Small gearboxes in a cleaning robot slow a brushed motor for its wheels and side brushes. This part takes the motor's motion and hands it to the next gear.

- It turns freely on a fixed steel pin of 2 mm, between two faces 13.0 mm apart. Heights count from the lower face.
- Motor pinion: module 0.5, 12 teeth, profile shift +0.3, axis 12.0 mm away, height −0.1 to 3.7 mm.
- Next gear: module 0.6, 30 teeth, shift −0.3, axis 12.6 mm away on the opposite side, height 3.9 to 7.2 mm.
- Pressure angle 20 degrees.
- The wheels' motor, the stronger one, runs at 4,200 rpm and stalls at about 23 mN m.
- Greased once, for life.
- 200,000 a year, one pattern for all gearboxes.

The centre distances settle the teeth. At module 0.5, 12.0 mm needs 36 teeth against the motor's 12; at module 0.6, 12.6 mm needs 12 against 30. Both are moulded as one acetal piece, which slides well on steel and needs no joint between wheel and pinion.

The wheel is 3 mm wide and the pinion 4.3 mm long, so the next gear's 3.3 mm lies within it. At stall the pinion passes on 3 × 23 = 69 mN m, or 69 / 3.6 = 19 N at its pitch circle. With a form factor of 0.33 and the load spread evenly, the tooth root sees 19 / (3.3 × 0.6 × 0.33) = 29 MPa, about half of what acetal bears.

A plain hub carries on above the pinion to a total length of 12.6 mm, which leaves 0.4 mm of end play and limits the gear's tilt. The bore narrows from 2.32 mm near its ends to 2.16 mm inside, so core pins draw from both sides. On the 2 mm pin this waist lets the gear tilt by up to 0.32 / 12.4 = 0.026, or 1.5 degrees. The next gear, with a straight 2.2 mm bore, adds 0.2 / 12.4 = 0.016. Over its 3.3 mm the idle teeth can thus skew by 0.14 mm, more than the 0.12 mm of backlash, and touch on both flanks. Under load they don't bind: both meshes push this gear the same way, below the waist, so it lies on the pin along the lower half of its bore, tilted by 0.08 / 6.1 = 0.013, which is 0.04 mm over the 3.3 mm. The teeth still bear harder at one end. If the load falls to nothing at the other, the root sees twice the mean, 58 MPa, which uses up the margin at stall.

CAD program (CadQuery, mm):

```python
"""First gear. z = 0 lies 2.5 mm below the lower face from which the brief counts heights."""

from math import acos, cos, degrees, pi, radians, sin, tan
import cadquery as cq

PINION, SHIFT, ADDENDUM, BACKLASH = 12, 0.3, 0.9, 0.12
STAGES = [(0.5, 36), (0.6, 30), (0.8, 28)]  # module and teeth of the first, second and third gear
GEAR_Z = (2.7, 15.3)  # ends of the gears' hubs
FIRST_FACE = 5.7
SECOND_FACE = 9.7
GEAR_BORE = 2.2


def polar(r, angle):
    return r * cos(radians(angle)), r * sin(radians(angle))


def gear(z, module, teeth, shift, phase=0):
    """Involute teeth of 20 degrees, one of them centred on the angle phase."""
    pitch = module * teeth / 2
    base, root, tip = pitch * cos(radians(20)), pitch + module * (shift - 1.25), pitch + module * (shift + ADDENDUM)
    involute = lambda r: tan(acos(base / r)) - acos(base / r)
    thickness = module * (pi / 2 + 2 * shift * tan(radians(20))) - BACKLASH / 2
    half = lambda r: degrees(thickness / (2 * pitch) + involute(pitch) - involute(max(r, base)))
    middle = (base + tip) / 2

    def flank(r, k, side):
        return polar(r, phase + 360 * k / teeth + side * half(r))

    outline = cq.Workplane("XY", origin=(0, 0, z)).moveTo(*flank(root, -1, 1))
    for k in range(teeth):
        outline = (
            outline
            .lineTo(*flank(root, k, -1))
            .lineTo(*flank(base, k, -1))
            .threePointArc(flank(middle, k, -1), flank(tip, k, -1))
            .lineTo(*flank(tip, k, 1))
            .threePointArc(flank(middle, k, 1), flank(base, k, 1))
            .lineTo(*flank(root, k, 1))
        )
    return outline.close()


def pinion_teeth(z, module):
    return gear(z, module, PINION, SHIFT)


def wheel_teeth(z, module, teeth):
    """With a gap toward the pinion, which stands on the -x side."""
    return gear(z, module, teeth, -SHIFT, 180 + 180 / teeth)


wheel = wheel_teeth(GEAR_Z[0], *STAGES[0]).extrude(FIRST_FACE - GEAR_Z[0])
pinion = pinion_teeth(FIRST_FACE, STAGES[1][0]).extrude(SECOND_FACE + 0.3 - FIRST_FACE)
hub = (
    cq.Workplane("XY", origin=(0, 0, SECOND_FACE + 0.3))
    .circle(2.3)
    .extrude(GEAR_Z[1] - SECOND_FACE - 0.3, taper=1)
)
bore = (
    cq.Workplane("XZ")
    .polyline([
        (0, GEAR_Z[0]),
        (GEAR_BORE / 2 + 0.2, GEAR_Z[0]),
        (GEAR_BORE / 2 + 0.06, GEAR_Z[0] + 0.2),
        (GEAR_BORE / 2 - 0.02, 9),
        (GEAR_BORE / 2 + 0.06, GEAR_Z[1]),
        (0, GEAR_Z[1]),
    ])
    .close()
    .revolve(360, (0, 0), (0, 1))
)

result = wheel.union(pinion).union(hub).cut(bore)
```
